Near the bow of an underwater vehicle, each side of the deck has to hang from the upper frame. Design the member that does it.

Take the top face of the deck's side beam as datum. That face is level and 80 mm wide. The upper beam's underside is also level and 80 mm wide, 790 mm higher, with its centreline 545 mm further inboard. Both beams run fore and aft, and the member lies square across them. Cross members close by hold both beams against a sideways pull. When the vehicle is snatched off the deck with a load beneath, the side beam pulls down with 20 kN. The part works in sea water down to 3,000 m. Two per vehicle, 40 a year.

A straight strut between the two centrelines leans atan(545/790) = 34.6° and is 960 mm long on its axis. I use 6061-T6 box tube, sawn at that angle at both ends so that it sits flat on both beams for welding.

The section is 80 × 50 with 8 mm walls. The 80 lies along the beams. The 50 becomes 50 / cos 34.6° = 61 mm across them after the slanting cut, which leaves about 10 mm of the 80 mm face on each side for the weld. An 80 mm square tube would spread to 97 and overhang.

The 20 kN pull becomes 24 kN along the tube, and the cross members take the 14 kN by which it draws the beams sideways. Over the 1,650 mm² left at a flood hole, the 24 kN makes 15 MPa, so the welds have plenty in hand. Two 11 mm holes, 70 mm from the ends, flood the tube, so pressure can't crush it.

The model, in build123d:

```python
"""Brace. Hangs the deck's side beam from the upper beam.

It is drawn lying along x: the origin is the middle of its foot, on the side beam's top face, and y runs along the beams.
"""

import math
from build123d import *

FRAME_Y = 825  # outer faces of beams, posts and floats
BEAM, FLAT_BEAM, BAR, TUBE_WALL, TUBE_R = 80, 50, 60, 8, 4
THICK_WALLS = {"deck beam": 15, "spine": 12}  # the bow overhangs the braces on these
FLOOD_HOLE = 11
POST_Y = FRAME_Y - BEAM / 2
DECK_X = (460, 3345)
DECK_Z = 45  # middle of the cross beams
DECK_TOP = DECK_Z + BEAM / 2
DECK_PLATE_T = 10
FLOOR = DECK_TOP + DECK_PLATE_T
MID_X = 1955
TUNNEL_X = (1120, 2790)
COLUMN_X = (1700, 2210)  # under the lift beams
ALL_COLUMN_X = (*COLUMN_X, TUNNEL_X[1])  # a third pair stands under the aft bulkhead
CROSS_X = (900, 1300, *ALL_COLUMN_X, DECK_X[1] - BEAM / 2)
NOTCH_Y = 220  # half the gap in the front of the deck
UPPER_Z = 910  # middle of the upper frame
UPPER_UNDER = UPPER_Z - FLAT_BEAM / 2
SPINE_Y, SPINE_X = 240, (740, 3170)
CORNER_X = 1480  # where the diagonal leaves the outer beam
FRONT_RAKE, AFT_RAKE = -19.5, 12.5
SEAM_Z = 1385  # top of the front posts, underside of the bow floats
TAIL_Z = 1500
POSTS = {  # foot's x, rake, top's z, heights of the panel screws
    "front": (716, FRONT_RAKE, SEAM_Z, (145, 337, 640, 942, 1096, 1274)),
    "middle": (1814, AFT_RAKE, UPPER_UNDER, (248, 688)),
    "stern": (3062, AFT_RAKE, TAIL_Z, (160, 267, 1118, 1235, 1440)),
}
NOSE_X, NOSE_Z = 55, (1455, 1755)  # middles of the nose bars
TAIL_BAR_Z = (1545, 1845)
UP = (0, 0, 1)
AFT = (1, 0, 0)
STBD = (0, 1, 0)
ON_BASE = (Align.CENTER, Align.CENTER, Align.MIN)
ADD = Mode.ADD
CUT = Mode.SUBTRACT


def sin(degrees):
    return math.sin(math.radians(degrees))


def cos(degrees):
    return math.cos(math.radians(degrees))


def tan(degrees):
    return math.tan(math.radians(degrees))


def outline(corners):
    """A sketch through corners (u, v), or (u, v, radius) where they are rounded."""
    points, stops = [Vector(c[0], c[1]) for c in corners], []
    for k, corner in enumerate(corners):
        here = points[k]
        if len(corner) == 2:
            stops.append((here, None, here))
            continue
        back, on = (points[k - 1] - here).normalized(), (points[(k + 1) % len(points)] - here).normalized()
        half = back.get_angle(on) / 2
        run = corner[2] / tan(half)
        stops.append((here + back * run, here + (back + on).normalized() * (corner[2] / sin(half) - corner[2]), here + on * run))
    edges = []
    for (start, middle, end), following in zip(stops, stops[1:] + stops[:1]):
        if middle is not None:
            edges.append(Edge.make_three_point_arc(start, middle, end))
        if (following[0] - end).length > 1e-6:
            edges.append(Edge.make_line(end, following[0]))
    face = Face(Wire(edges))
    return face if face.normal_at().Z > 0 else -face


def oblong(u0, u1, v0, v1, radius=0):
    return [(u, v, radius) if radius else (u, v) for u, v in ((u0, v0), (u1, v0), (u1, v1), (u0, v1))]


def prism(corners, axis, start, end, mode=ADD):
    """Extrudes an outline along an axis. Its corners are (y, z) for "x", (x, z) for "y" and (x, y) for "z"."""
    plane, way = {"x": (Plane.YZ.offset(start), AFT), "y": (Plane.XZ.offset(-start), STBD), "z": (Plane.XY.offset(start), UP)}[axis]
    extrude(plane * outline(corners), amount=end - start, dir=way, mode=mode)


def rounds(points, way, d, length, mode=ADD):
    with Locations(*[Plane(p, z_dir=way).location for p in points]):
        Cylinder(d / 2, length, align=ON_BASE, mode=mode)


def holes(points, way, d, depth):
    rounds(points, way, d, depth, CUT)


def post_x(post, z):
    return POSTS[post][0] + (z - FLOOR) * tan(POSTS[post][1])


def along_post(post, z):
    return (z - FLOOR) / cos(POSTS[post][1])


INNER_Y = FRAME_Y - BEAM
DIAGONAL_RUN = FRAME_Y - SPINE_Y - BEAM / 2
OUTER_BEAM_X = CORNER_X + BEAM / 2 * tan(22.5)
BRACE_RAKE = math.degrees(math.atan2(POST_Y - SPINE_Y, UPPER_UNDER - FLOOR))
TUBES = {  # length on the axis, width, height, and (mitre, bevel) at its start and its end
    "deck beam": (DECK_X[1] - DECK_X[0], BEAM, BEAM, (0, 0), (0, 0)),
    "cross beam": (2 * INNER_Y, BEAM, BEAM, (0, 0), (0, 0)),
    "bow beam": (INNER_Y - NOTCH_Y, BEAM, BEAM, (0, 0), (0, 0)),
    "notch beam": (CROSS_X[0] - DECK_X[0] - 1.5 * BEAM, BEAM, BEAM, (0, 0), (0, 0)),
    "column": (UPPER_UNDER - DECK_TOP, BEAM, BEAM, (0, 0), (0, 0)),
    "brace": ((UPPER_UNDER - FLOOR) / cos(BRACE_RAKE), BEAM, FLAT_BEAM, (0, -BRACE_RAKE), (0, -BRACE_RAKE)),
    "spine": (SPINE_X[1] - SPINE_X[0], BEAM, FLAT_BEAM, (0, 0), (0, 0)),
    "spine tie": (2 * SPINE_Y - BEAM, BEAM, FLAT_BEAM, (0, 0), (0, 0)),
    "outrigger": (INNER_Y - SPINE_Y - BEAM / 2, BEAM, FLAT_BEAM, (0, 0), (0, 0)),
    "outer beam": (2 * (MID_X - OUTER_BEAM_X), BEAM, FLAT_BEAM, (22.5, 0), (-22.5, 0)),
    "diagonal": (DIAGONAL_RUN / cos(45) - BEAM / 2 * (1 + tan(22.5)), BEAM, FLAT_BEAM, (45, 0), (-22.5, 0)),
    **{f"{post} post": (along_post(post, top), BEAM, BEAM, (0, -rake), (0, -rake)) for post, (_, rake, top, _) in POSTS.items()},
    "nose stub": (post_x("front", SEAM_Z - BAR / 2) - BEAM / 2 / cos(FRONT_RAKE) - NOSE_X - BAR / 2, BAR, BAR, (0, 0), (0, FRONT_RAKE)),
    "nose upright": (NOSE_Z[1] + 1.5 * BAR - SEAM_Z, BAR, BAR, (0, 0), (0, 0)),
    "tail upright": (TAIL_BAR_Z[1] + BAR / 2 - TAIL_Z, BAR, BAR, (0, 0), (0, 0)),
    "band bar": (2 * (FRAME_Y - BAR), BAR, BAR, (0, 0), (0, 0)),
}


def tube_wall(name):
    return THICK_WALLS.get(name, TUBE_WALL)


def flood_holes(length):
    return (70, length - 70) if length > 300 else (length / 2,)


def box_tube(name):
    """A free-flooding box tube along x from 0, with a flood hole near each end."""
    (length, width, height, start, end), wall = TUBES[name], tube_wall(name)
    prism(oblong(-width / 2, width / 2, -height / 2, height / 2, TUBE_R), "x", -width, length + width)
    prism(oblong(wall - width / 2, width / 2 - wall, wall - height / 2, height / 2 - wall), "x", -width, length + width, CUT)
    for x, (mitre, bevel), keep in ((0, start, Keep.TOP), (length, end, Keep.BOTTOM)):
        split(bisect_by=Plane((x, 0, 0), z_dir=(1, -tan(mitre), -tan(bevel))), keep=keep)
    holes([(x, 0, -height / 2) for x in flood_holes(length)], UP, FLOOD_HOLE, height)


name = "brace"

with BuildPart() as tube:
    box_tube(name)

result = tube.part
```
